This plate carries a 550 g classroom robot car, shields its tyres from the front and leaves the wiring visible; 10,000 a year. From the wheel axle, 11.15 mm below the underside (x rearward, y from the centre line), two 18.7 mm wide gear motors lie against the underside at y = ±37.65. Each hangs at x = 20.6 from 3 x 10 mm tabs at y = ±26.8 and ±48.5, with M3 nuts 2.4 mm below the underside, inboard. Discs 26 x 2 mm turn at y = ±22.9; 66 mm tyres span y = ±53.5 to ±79.5. M3 patterns: castor 30 x 24 about x = 112, rolling at up to x = 124; motor board 37 square about (48.5, 1.5), turned 4°; controller (-71, -17), (-19.7, -6.5), (-22.7, 21.3). A buzzer sounds through (-4.5, 3). Leads with 2.5 mm square housings pass through the plate: the motors' at (47.5, ±45) and (62, ±40), the radio's four at about (-58, -55). A battery pack sticks on at (110, ±26). Users add M3 parts.

The wiring has to show, so I take clear acrylic, and laser cutting makes this many openings easy. Thickness comes from sag. Beside the motor tabs only about 54 mm of width is left. With the whole 5.4 N at the middle of the 124 mm span, 3 mm sags at most 0.6 mm at that section; 2 mm would sag 2 mm.

The body is 100 mm wide, inside the tyres. Ahead of them it widens to a 160 mm bumper whose rear edge stays 9 mm clear of the tread. The tyres measure 159 mm over their outsides, so a 154 mm bumper would leave the outer 2.5 mm of each bare; this one reaches 0.5 mm past them on each side. The inner tabs drop into slots and the outer ones into edge notches. The upper nuts stand higher than the underside, so each gets a 5 mm wide slot to travel along, crossed by one for the spanner. The discs rise into the plate, so they run in 19 x 5 mm slots, with a cross arm for a sensor. Slot corners are rounded because acrylic cracks from sharp ones. Fourteen spare 3.4 mm holes take the users' parts.

CAD program (FreeCAD, mm):

```python
"""Deck. x = 0 is the wheel axle, +y the car's right; z = 0 is the underside, 11.15 above the axle."""

import FreeCAD as App
import Part
from FreeCAD import Vector

SIDES = (-1, 1)  # left, right
M3_CLEAR = 3.4
TYRE_R = 33
BOX_H = 22.3
BOX_W = 18.7
MOUNT_X = 20.6
SHAFT_OUT = 9
SHAFT_FLAT_L = 8
SHAFT_END = BOX_W / 2 + SHAFT_OUT
SHAFT_SHOULDER = SHAFT_END - SHAFT_FLAT_L
DISC_T = 2
DISC_HUB_H = 5.4
DECK_T, DECK_W, DECK_FRONT, DECK_L = 3, 100, -78, 210
DECK_Z = TYRE_R + BOX_H / 2
DECK_TOP = DECK_Z + DECK_T
BUMPER_W, BUMPER_REAR, BUMPER_TIP_X, BUMPER_KNEE = 160, -42, -47, (-74, 42)  # the tyres measure 159 over their outsides
TAIL_SAG = 8
TAB_W = 10
TAB_PLAY = 0.4
NUT_SLOT, SPANNER_SLOT = (5, 10), (12.4, 3.2)  # the upper motor nut comes along the first onto its screw; the second clears the jaws that hold it
SLOT_CORNER, TAB_CORNER = 1.2, 0.6  # acrylic cracks from sharp corners
BOX_Y = DECK_W / 2 - DECK_T - BOX_W / 2
INNER_TAB_Y = BOX_Y - (BOX_W + DECK_T) / 2
DISC_Y = BOX_Y - SHAFT_SHOULDER - DISC_HUB_H + DISC_T / 2
CROSS_SLOT, CROSS_ARM = (19, 5), (7, 17)
FRONT_SLOT_X, FRONT_SLOT_L = -71, 58
SIDE_SLOT_AT, SIDE_SLOT_L, SIDE_SLOT_W, SIDE_SLOT_TURN = (-61, 51), 24, 4.5, 62
PORT_HOLE = (7, 4.5)
FRONT_PORTS, TAIL_PORTS, TAIL_PORT = ((-43, 35), (-43, 43)), ((78, 41), (87, 41), (96, 41)), (4.5, 7)
SERVO_WINDOW_X, SERVO_WINDOW = -45, (12, 23)
SWITCH_WINDOW_X, SWITCH_WINDOW = 15, (19, 13)
CABLE_PORT_X, CABLE_PORT_D = 49, 18
LEAD_HOLES, LEAD_HOLE_D = ((47.5, 45), (62, 40)), 4  # a lead's housing passes through
SPARE_HOLES = ((-47, 26), (-60, 26), (-50, 69), (-23, 36), (76, 15), (74, 27), (120, 43))
TIE_HOLE = (-13, -2)
CASTOR_X = 112
CASTOR_HOLES = (30, 24)
STANDOFF_L = 10
CASTOR_H = DECK_Z - STANDOFF_L
UNO_HOLES = ((13.97, 2.54), (66.04, 7.62), (66.04, 35.56), (15.24, 50.8))
UNO_SCREW_Y, UNO_TURN, UNO_LIFT = -17, 6, 6
DRIVER_HOLES = 37
DRIVER_AT = (48.5, 1.5)
DRIVER_TURN = 4
DRIVER_LIFT = 4
BUZZER_AT = (-4.5, 3)

Z = Vector(0, 0, 1)
CUT_Z, CUT_H = -1, DECK_T + 2  # cutters stand out 1 above and below the deck


def both(*spots):
    """Each spot on the left and on the right."""
    return [(x, side * y) for x, y in spots for side in SIDES]


def grid(size):
    return both((-size[0] / 2, size[1] / 2), (size[0] / 2, size[1] / 2))


def at(place, x, y):
    point = place.multVec(Vector(x, y, 0))
    return round(point.x, 2), round(point.y, 2)


def uprights(shape):
    return [e for e in shape.Edges if e.BoundBox.ZLength > DECK_T / 2]


def window(spot, size, corner):
    """Cutter for a rectangle with rounded corners, centred on the spot."""
    box = Part.makeBox(size[0], size[1], CUT_H, Vector(spot[0] - size[0] / 2, spot[1] - size[1] / 2, CUT_Z))
    return box.makeFillet(corner, uprights(box))


def slot(spot, length, width, turn):
    """Cutter for a round-ended slot, centred on the spot."""
    r = width / 2
    x = length / 2 - r
    wire = Part.Wire([
        Part.LineSegment(Vector(-x, -r, 0), Vector(x, -r, 0)).toShape(),
        Part.Arc(Vector(x, -r, 0), Vector(x + r, 0, 0), Vector(x, r, 0)).toShape(),
        Part.LineSegment(Vector(x, r, 0), Vector(-x, r, 0)).toShape(),
        Part.Arc(Vector(-x, r, 0), Vector(-x - r, 0, 0), Vector(-x, -r, 0)).toShape(),
    ])
    cutter = Part.Face(wire).extrude(Vector(0, 0, CUT_H))
    cutter.Placement = App.Placement(Vector(spot[0], spot[1], CUT_Z), App.Rotation(Z, turn))
    return cutter


def hole(spot, diameter):
    return Part.makeCylinder(diameter / 2, CUT_H, Vector(spot[0], spot[1], CUT_Z))


CASTOR = App.Placement(Vector(CASTOR_X, 0, CASTOR_H), App.Rotation())
UNO = App.Placement(Vector(FRONT_SLOT_X, UNO_SCREW_Y, DECK_TOP + UNO_LIFT), App.Rotation(Z, UNO_TURN)) * App.Placement(Vector(-UNO_HOLES[0][0], -UNO_HOLES[0][1], 0), App.Rotation())
DRIVER = App.Placement(Vector(DRIVER_AT[0], DRIVER_AT[1], DECK_TOP + DRIVER_LIFT), App.Rotation(Z, DRIVER_TURN))
DRIVER_MOUNTS = grid((DRIVER_HOLES, DRIVER_HOLES))

tail = DECK_FRONT + DECK_L

# outline
nose = Part.Arc(Vector(BUMPER_KNEE[0], -BUMPER_KNEE[1], 0), Vector(DECK_FRONT, 0, 0), Vector(BUMPER_KNEE[0], BUMPER_KNEE[1], 0)).toShape()
flanks = []
for side in SIDES:
    knee = Vector(BUMPER_KNEE[0], side * BUMPER_KNEE[1], 0)
    tip = Vector(BUMPER_TIP_X, side * BUMPER_W / 2, 0)
    # the bumper arc leaves the nose tangentially; its middle lies on the bisector of tangent and chord
    radial = knee - nose.Curve.Center
    tangent = Vector(side * radial.y, -side * radial.x, 0).normalize()
    chord = tip - knee
    bisector = tangent + chord * (1 / chord.Length)
    middle = knee + bisector * (chord.Length / bisector.Length ** 2)
    rear = Vector(BUMPER_REAR, side * BUMPER_W / 2, 0)
    waist = Vector(BUMPER_REAR, side * DECK_W / 2, 0)
    corner = Vector(tail - TAIL_SAG, side * DECK_W / 2, 0)
    flanks.append([
        Part.Arc(knee, middle, tip).toShape(),
        Part.LineSegment(tip, rear).toShape(),
        Part.LineSegment(rear, waist).toShape(),
        Part.LineSegment(waist, corner).toShape(),
    ])
left, right = flanks
stern = Part.Arc(Vector(tail - TAIL_SAG, DECK_W / 2, 0), Vector(tail, 0, 0), Vector(tail - TAIL_SAG, -DECK_W / 2, 0)).toShape()
plan = Part.Face(Part.Wire([nose] + right + [stern] + left[::-1]))

deck = plan.extrude(Vector(0, 0, DECK_T))
deck = deck.makeFillet(5, [e for e in uprights(deck) if abs(e.CenterOfMass.x - (tail - TAIL_SAG)) < 0.1])
deck = deck.makeFillet(1.5, [e for e in uprights(deck) if abs(e.CenterOfMass.x - BUMPER_REAR) < 0.1])

# openings
cutters = []
for spot in both((MOUNT_X, INNER_TAB_Y - TAB_CORNER)):
    cutters.append(window(spot, (TAB_W + TAB_PLAY, DECK_T + TAB_PLAY + 2 * TAB_CORNER), TAB_CORNER))
for spot in both((MOUNT_X, DECK_W / 2)):
    cutters.append(window(spot, (TAB_W + TAB_PLAY, 2 * DECK_T + TAB_PLAY), TAB_CORNER))
for spot in both((MOUNT_X, INNER_TAB_Y - (DECK_T + NUT_SLOT[1]) / 2 + SLOT_CORNER)):
    cutters.append(window(spot, (NUT_SLOT[0], NUT_SLOT[1] + 2 * SLOT_CORNER), SLOT_CORNER))
for spot in both((MOUNT_X, INNER_TAB_Y - (DECK_T + SPANNER_SLOT[1]) / 2)):
    cutters.append(window(spot, SPANNER_SLOT, SLOT_CORNER))
for spot in both((0, DISC_Y)):  # the encoder discs run in these
    cutters.append(window(spot, CROSS_SLOT, SLOT_CORNER))
    cutters.append(window(spot, CROSS_ARM, SLOT_CORNER))
cutters.append(slot((FRONT_SLOT_X, 0), FRONT_SLOT_L, M3_CLEAR, 90))
for side in SIDES:
    cutters.append(slot((SIDE_SLOT_AT[0], side * SIDE_SLOT_AT[1]), SIDE_SLOT_L, SIDE_SLOT_W, side * SIDE_SLOT_TURN))
for spots, size in ((both(*FRONT_PORTS), PORT_HOLE), (both(*TAIL_PORTS), TAIL_PORT), ([(SERVO_WINDOW_X, 0)], SERVO_WINDOW), ([(SWITCH_WINDOW_X, 0)], SWITCH_WINDOW)):
    cutters += [window(spot, size, 0.6) for spot in spots]
cutters.append(hole((CABLE_PORT_X, 0), CABLE_PORT_D))
screws = [at(CASTOR, *p) for p in grid(CASTOR_HOLES)] + [at(DRIVER, *p) for p in DRIVER_MOUNTS] + [at(UNO, *p) for p in UNO_HOLES[1:3]]
cutters += [hole(spot, M3_CLEAR) for spot in screws + both(*SPARE_HOLES) + [TIE_HOLE, BUZZER_AT]]
cutters += [hole(spot, LEAD_HOLE_D) for spot in both(*LEAD_HOLES)]

result = deck.cut(cutters).removeSplitter()
Part.show(result)
```
